This part ends the outer tube of a drone arm that folds down by hand. x runs outward from the joint face, z up from the tube's axis.

- Tube: 55 mm outside, 1.5 mm wall, starts at x 6, with 4.1 mm cross holes at x 57. Three leads, up to 5 mm thick, run through it.
- Inner half: flat face at x 0. Its tongue, 14 mm wide plus a 1.5 mm friction washer each side, turns on an 8 mm bolt at x 9, z −42, and reaches x 18.5. The bolt's 8 mm shoulder ends at y −13.4, toward its nut. A heel 10 mm under the bolt must stop the arm at 90°.
- Latch lever: 14 mm wide, on a 5 mm pin at x 42, z 39. Its 11 mm spring stands at x 70, z 30.
- Loads: 190 N upward at x 350; 6.5 N·m of arm weight when parked; 2 kN squeeze along the bolt.
- Outdoors, detergent spray. 480 a year.

Thrust turns the arm up about the low bolt with 190 × 0.341 = 65 N·m. The flat face takes this as about 0.9 kN of pressure near its top, and the bolt takes the same as pull. Each of the two 6.25 mm fork cheeks carries half. The bolt's shoulder reaches only 4.9 mm into the one at the nut, which makes 450/(4.9 × 8) = 11.5 MPa there.

The fork's gap is 17 mm, for tongue and washers. Its floor lies at x 19: it clears the tongue by 0.5 mm, and being 10 mm from the bolt it lands on the heel at 90°.

The sleeve is bored 55.1 mm and slit along its underside. Two M4 pinch screws close it on the tube, and rivets through the cross holes secure it. A 47 mm opening passes the leads. Folding the arm draws them across its edge, and a sharp one can cut their insulation, so both edges of the opening are rounded to 2 mm. The slit crosses the opening at the bottom, where the leads bear; its edges there are deburred by hand. The leads bear on the inner half's opening too: its designer is asked for the same 2 mm on the edge at the joint face. The other edge there stays square, as the inner tube's bore meets it flush.

Two ears 14.6 mm apart hold the lever's pin, and an 11.6 mm pocket seats the spring. Fork, ears and bore in one piece call for milling, from 6061-T6, anodised.

CAD program (CadQuery, mm):

```python
"""Outer hinge. Two nested disc springs under the pivot's head squeeze the fork on the friction washers with 2 kN: 8.5 N m, against the 6.5 N m of the arm's weight."""

import math
import cadquery as cq

GLUE_GAP = 0.1
SLIT, LEAD_IN = 2, 0.5
OUTER_D = 55
RIVET_D = 4
RIVET_PLAY = 0.1
HINGE_OUT_L, HINGE_OUT_D, HINGE_OUT_FLOOR, HINGE_OUT_RIVET_X = 82, 59, 6, 57
HINGE_WAY, HINGE_BLEND, RIB_BLEND = 47, 6.5, 8.5  # the cables' way
WAY_ROUND = 2  # on both edges of the cables' way, which folding draws the leads across
PIVOT_X = 9
PIVOT_Z = -42
PIVOT_D = 8
FRICTION_WASHER = (10.2, 18, 1.5)
TONGUE_W, FORK_W, FORK_L, FORK_FLOOR_X, FORK_ROOF_Z, FORK_CORNER = 14, 29.5, 26, 19, -29.6, 3.2
FORK_GAP = TONGUE_W + 2 * FRICTION_WASHER[2]
PINCH_XS, PINCH_Z, PINCH_W = (44, 70), -38, 14
LATCH_X = 42
LATCH_Z = 39
LATCH_PIN_D = 5
EARS_W = 24
EARS_GAP = 14.6
EARS_TOP = 45
LATCH_FLOOR_Z = 32
SPRING_X = 70
SPRING_D = 11
SPRING_Z = 30
CLEAR = {3: 3.4, 4: 4.5, 5: 5.5, 6: 6.6}


def outline(corners, workplane):
    """A closed wire through corners (u, v) or (u, v, radius)."""
    points = [cq.Vector(c[0], c[1]) for c in corners]
    for k, (p, corner) in enumerate(zip(points, corners)):
        r = corner[2] if len(corner) > 2 else 0
        back, on = (points[k - 1] - p).normalized(), (points[(k + 1) % len(points)] - p).normalized()
        half = back.getAngle(on) / 2
        start, end = p + back * (r / math.tan(half)), p + on * (r / math.tan(half))
        workplane = workplane.lineTo(start.x, start.y) if k else workplane.moveTo(start.x, start.y)
        if r:
            middle = p + (back + on).normalized() * (r / math.sin(half) - r)
            workplane = workplane.threePointArc((middle.x, middle.y), (end.x, end.y))
    return workplane.close()


def mirrored(half):
    """A whole outline from its half at positive u."""
    return [*half, *((-u, *rest) for u, *rest in reversed(half))]


RIVET_HOLE = RIVET_D + RIVET_PLAY


def sleeve(d, keel_w, keel_z, length):
    """A hinge half: a round bar with a rib for the latch above and a keel for the pivot below."""
    return (
        cq.Workplane("YZ").circle(d / 2).extrude(length)
        .union(cq.Workplane("YZ").center(0, EARS_TOP / 2).rect(EARS_W, EARS_TOP).extrude(length))
        .union(cq.Workplane("YZ").center(0, keel_z / 2).rect(keel_w, -keel_z).extrude(length))
        .edges("|X")
        .filter(lambda e: abs(math.hypot(e.Center().y, e.Center().z) - d / 2) < 0.01 and abs(e.Center().z) > 1)
        .fillet(RIB_BLEND)
    )


LATCH_PIN_HOLE = LATCH_PIN_D - 0.02
FORK_KEEL_Z, LUG_Z = PIVOT_Z - PIVOT_X, PINCH_Z - 9
SPRING_POCKET = SPRING_D + 0.6


def fork_outline(more=0, x=0):
    half = [(FORK_GAP / 2 + more, FORK_KEEL_Z - 5), (FORK_GAP / 2 + more, FORK_ROOF_Z + more, FORK_CORNER + more)]
    return outline(mirrored(half), cq.Workplane("YZ", origin=(x, 0, 0)))


def from_side(y):
    """A workplane that faces +y, with z and x as its axes."""
    return cq.Workplane("ZX", origin=(0, y, 0))


r, dip, tail = HINGE_OUT_D / 2 + 0.5, PINCH_Z + 4, LATCH_FLOOR_Z + 1.5
side = [(0, FORK_KEEL_Z, PIVOT_X - 0.01), (22, FORK_KEEL_Z, 3), (30, dip + 1, HINGE_BLEND), (PINCH_XS[0], LUG_Z, 6), (sum(PINCH_XS) / 2, dip + 1, 8), (PINCH_XS[1], LUG_Z, 6), (HINGE_OUT_L, dip),
        (HINGE_OUT_L, tail), (62, tail, HINGE_BLEND), (52, EARS_TOP, 5), (32, EARS_TOP, 5), (19, r, HINGE_BLEND), (0, r)]

# the body and its bore
bore_d = OUTER_D + GLUE_GAP
hinge = (
    sleeve(HINGE_OUT_D, PINCH_W, LUG_Z, HINGE_OUT_L)
    .union(sleeve(HINGE_OUT_D, FORK_W, FORK_KEEL_Z, FORK_L))
    .intersect(outline(side, cq.Workplane("XZ")).extrude(HINGE_OUT_D, both=True))
    .cut(cq.Workplane("YZ").circle(HINGE_WAY / 2).extrude(HINGE_OUT_L))
    .cut(cq.Workplane("YZ", origin=(HINGE_OUT_FLOOR, 0, 0)).circle(bore_d / 2).extrude(HINGE_OUT_L))
    .edges("%CIRCLE")
    .filter(lambda e: abs(e.radius() - HINGE_WAY / 2) < 0.01)
    .fillet(WAY_ROUND)
    .cut(cq.Workplane(obj=cq.Solid.makeCone(
        bore_d / 2 + LEAD_IN, bore_d / 2 - LEAD_IN, 2 * LEAD_IN, cq.Vector(HINGE_OUT_L, 0, 0), cq.Vector(-1, 0, 0))))
)

# the fork, with a lead-in at its mouth
fork_mouth = cq.Solid.makeLoft([fork_outline(LEAD_IN).val(), fork_outline(-LEAD_IN, 2 * LEAD_IN).val()], True)
hinge = hinge.cut(fork_outline().extrude(FORK_FLOOR_X)).cut(cq.Workplane(obj=fork_mouth))

# the gap between the ears, the slit and the spring's pocket
hinge = (
    hinge
    .cut(cq.Workplane("XY", origin=(0, 0, LATCH_FLOOR_Z))
         .box(HINGE_OUT_L, EARS_GAP, EARS_TOP + 1 - LATCH_FLOOR_Z, centered=(False, True, False)))
    .cut(cq.Workplane("XY", origin=(0, 0, FORK_KEEL_Z - 1))
         .box(HINGE_OUT_L, SLIT, 1 - FORK_KEEL_Z, centered=(False, True, False)))
    .cut(cq.Workplane("XY", origin=(SPRING_X, 0, SPRING_Z)).circle(SPRING_POCKET / 2).extrude(10))
)

# the pivot, the latch pin, the pinch screws and the rivet
pivot_hole = PIVOT_D + 0.02
hinge = (
    hinge
    .copyWorkplane(from_side(FORK_W / 2))
    .pushPoints([(PIVOT_Z, PIVOT_X)])
    .cskHole(pivot_hole, pivot_hole + 2 * LEAD_IN, 90)
    .copyWorkplane(from_side(EARS_W / 2))
    .pushPoints([(LATCH_Z, LATCH_X)])
    .cskHole(LATCH_PIN_HOLE, LATCH_PIN_HOLE + 2 * LEAD_IN, 90)
    # Clear on the +y side of a slit, tapped on the other.
    .copyWorkplane(from_side(PINCH_W / 2))
    .pushPoints([(PINCH_Z, x) for x in PINCH_XS])
    .cboreHole(4, CLEAR[4], PINCH_W / 2)
    .copyWorkplane(from_side(HINGE_OUT_D / 2))
    .pushPoints([(0, HINGE_OUT_RIVET_X)])
    .hole(RIVET_HOLE)
)

result = hinge
```
